- Connects the outside knob with the inside pawl that latches a vacuum chamber's door.
- Datum: the door's front face, on the latch axis. The door is 12 mm thick with a 6 mm bore.
- Pawl: stainless steel 304, 12.3 to 15.3 mm behind the datum. Its 13 mm hub has a 7.5 mm opening with two flats 6.1 mm apart. A PTFE washer of 6.2 mm bore runs on its front face.
- Knob: 6 mm bore, 17 mm deep from the datum. An M3 set screw, square to the pawl's flats, sits 9 mm in front of the datum. Its thread ends 2.5 mm from the axis, and a dog point 2 mm thick goes 1.5 mm further.
- The chamber's wall stands 18 mm behind the datum.
- A hand turns it 90° with about 0.65 N m (estimate, to be tested). When latched, the door's seal pulls knob and pawl apart.
- Room air; 60 a year.

The spindle has to carry torque and a pull between knob and pawl. I turn it from 304, which can be welded to the pawl and needs no coating that would wear in the door, then mill the flats and passivate it.

The shank is 5.94 mm, so the pawl slides over it from the front. It lands on a 7.4 mm drive with flats 6 mm apart, against an 8 mm head that takes the pull. On the 13 mm hub this head leaves a land of 2.5 mm for a fillet weld. It ends at 16.8 mm, 1.2 mm short of the chamber's wall.

The drive starts 0.2 mm behind the pawl's front face, so the PTFE washer bears on the pawl alone.

At the knob, a flat 2.5 mm from the axis seats the set screw, and a 2.05 mm cross hole takes its dog point. The pull is then held by the dog in shear; a screw on a plain shank would hold by friction only.

The model, in FreeCAD:

```python
"""Latch spindle. z = 0 is the door's front face and z points into the machine."""

import FreeCAD as App
import Part
from FreeCAD import Vector

FRONT = Vector(0, -1, 0)
UP = Vector(0, 0, 1)
SIDES = (-1, 1)
WAVE_ROOM = 0.8
DOOR_T = 12
KNOB_SCREW = 9
SPINDLE_D, SPINDLE_OUT, SPINDLE_DRIVE, THRUST_T = 6, 15, 7.4, 0.5
SPINDLE_HEAD, SPINDLE_FLAT = (8, 1.5), (2.5, 6)  # diameter and height; from the axis and long
SPINDLE_HOLE = 2.05
LATCH_WASHER, WAVE_SEAT = (6.4, 12, 1.6), (12.5, 2.6)  # flat washer: bore, outside and thickness; its seat in the door's back, where it lies on a wave washer that brakes the pawl: diameter and depth
PAWL_T = 3
PAWL_Y = DOOR_T - WAVE_SEAT[1] + WAVE_ROOM + LATCH_WASHER[2] + THRUST_T


def block(x0, x1, y0, y1, z0, z1):
    corner = Vector(min(x0, x1), min(y0, y1), min(z0, z1))
    return Part.makeBox(abs(x1 - x0), abs(y1 - y0), abs(z1 - z0), corner)


def boss(point, way, d, length):
    return Part.makeCylinder(d / 2, length, point, way)


r, head, (head_d, head_h), (flat, flat_l) = (SPINDLE_D - 0.06) / 2, PAWL_Y + PAWL_T, SPINDLE_HEAD, SPINDLE_FLAT

tip = Part.makeCone(r - 0.5, r, 0.5, Vector(0, 0, -SPINDLE_OUT))
shaft = boss(Vector(0, 0, 0.5 - SPINDLE_OUT), UP, 2 * r, PAWL_Y + 0.2 - (0.5 - SPINDLE_OUT))
drive = boss(Vector(0, 0, PAWL_Y + 0.2), UP, SPINDLE_DRIVE, head - (PAWL_Y + 0.2))
cap = boss(Vector(0, 0, head), UP, head_d, head_h)
spindle = tip.multiFuse([shaft, drive, cap]).removeSplitter()

for s in SIDES:
    spindle = spindle.cut(block(-5, 5, s * SPINDLE_D / 2, s * 5, PAWL_Y, head))  # flats that drive the pawl
spindle = spindle.cut(block(-5, 5, flat, 5, -KNOB_SCREW - flat_l / 2, -KNOB_SCREW + flat_l / 2))  # flat for the knob's set screw
spindle = spindle.cut(boss(Vector(0, flat, -KNOB_SCREW), FRONT, SPINDLE_HOLE, SPINDLE_D))

result = spindle.removeSplitter()
Part.show(result)
```
